Each of the three feeder breakers in a 400 V outdoor cabinet gets its third phase through a rigid link, which carries up to 100 A from an aluminium busbar to the breaker's terminal; 900 are needed a year. Measured from the M6 bolt in the middle of the busbar's upright front face, the terminal's M6 screw lies 153 mm forward and 62 mm down, on a pad that also faces forward. The pad sits in a recess 19 mm wide, open at the top and closed 8 mm below the screw, and the links of neighbouring phases run alongside at 25 mm pitch.

Both contact faces look forward but lie 153 mm apart in depth, so the link is a Z: down the busbar, straight forward, then down into the breaker. Two bends in a laser-cut strip make it.

The recess limits the width. At 15 mm the strip has 2 mm of room on each side and stays 10 mm from the next phase's link. Copper 3 mm thick gives 45 mm², so 100/45 = 2.2 A/mm², or 100/((15 − 6.6) × 3) = 4.0 A/mm² beside a hole. Between the bolts it loses about 0.0175 × 0.215/45 × 100² = 0.8 W. Aluminium in the same narrow space would lose about 1.6 times as much.

The lower end stops 7 mm below its hole, 1 mm short of the recess's floor. The forward run starts 19 mm below the busbar bolt, which leaves room for a socket on the bolt's head. Both holes are 6.6 mm. The link is tinned, because bare copper against aluminium would corrode in damp air.

The part in build123d (millimetres):

```python
"""Breaker link L3."""

from build123d import *

RIGHT, BACK, UP = Vector(1, 0, 0), Vector(0, 1, 0), Vector(0, 0, 1)
CUT = Mode.SUBTRACT
SHEET = 2
BAR_T = 5
CLEAR = {3: 3.4, 4: 4.5, 5: 5.5, 6: 6.6, 8: 9, 10: 11, 12: 13.5, 16: 17.5}
LV_D = 400
PANEL = (820, 25, 880)
PANEL_Y = LV_D - SHEET - PANEL[1]
BUS_Z = (840, 780, 720, 660)
LOW_STANDOFF = (25, 30, 6, 11)
BUS_Y = PANEL_Y - LOW_STANDOFF[1]
DECK_Y = 210
BREAKER_Z = 540
PAD_Y = 58
PAD_Z = (21, 25)
LINK_W, LINK_T = 15, 3


def about(width, middle=0):
    return middle - width / 2, middle + width / 2


def on(point, way=UP, x=None):
    """The place whose z points along way."""
    return Plane(Vector(point), x_dir=(BACK if abs(way.X) > 0.9 else RIGHT) if x is None else x, z_dir=way).location


def holes(d, points, way=UP, reach=15):
    """Round holes that run this far to both sides of each point."""
    with Locations(*[on(point, way) for point in points]):
        Cylinder(d / 2, 2 * reach, mode=CUT)


def prism(face, span, plane=Plane.XY, mode=Mode.ADD):
    extrude(plane.offset(min(span)) * face, abs(span[1] - span[0]), plane.z_dir, mode=mode)


def folded(line, t, r=None):
    """The section of a bent sheet: the metal lies left of the line, and its bends have the inside radius r."""
    points, r = [Vector(p) for p in line], r or t
    ways = [(b - a).normalized() for a, b in zip(points, points[1:])]
    lefts = [UP.cross(way) for way in ways]
    edges = [Edge.make_line(p, p + left * t) for p, left in ((points[0], lefts[0]), (points[-1], lefts[-1]))]
    for skin in (0, t):
        here = points[0] + lefts[0] * skin
        for corner, a, b in zip(points[1:], lefts, lefts[1:]):
            reach = r + t if a.cross(b).Z > 0 else -r
            centre = corner + (a + b) * (reach / (1 + a.dot(b)))
            arc = [centre + n * (skin - reach) for n in (a, (a + b).normalized(), b)]
            edges += [Edge.make_line(here, arc[0]), Edge.make_three_point_arc(*arc)]
            here = arc[2]
        edges.append(Edge.make_line(here, points[-1] + lefts[-1] * skin))
    return Face(Wire.combine(edges)[0])


phase = 3

y, z = DECK_Y - PAD_Z[1] - BUS_Y + BAR_T, BREAKER_Z + PAD_Y - BUS_Z[phase]
with BuildPart() as part:
    prism(folded([(y, z - 7), (y, -22), (0, -22), (0, 12)], LINK_T), about(LINK_W), Plane.YZ)
    holes(CLEAR[6], [(0, 0, 0), (0, y, z)], BACK)

result = part.part
```
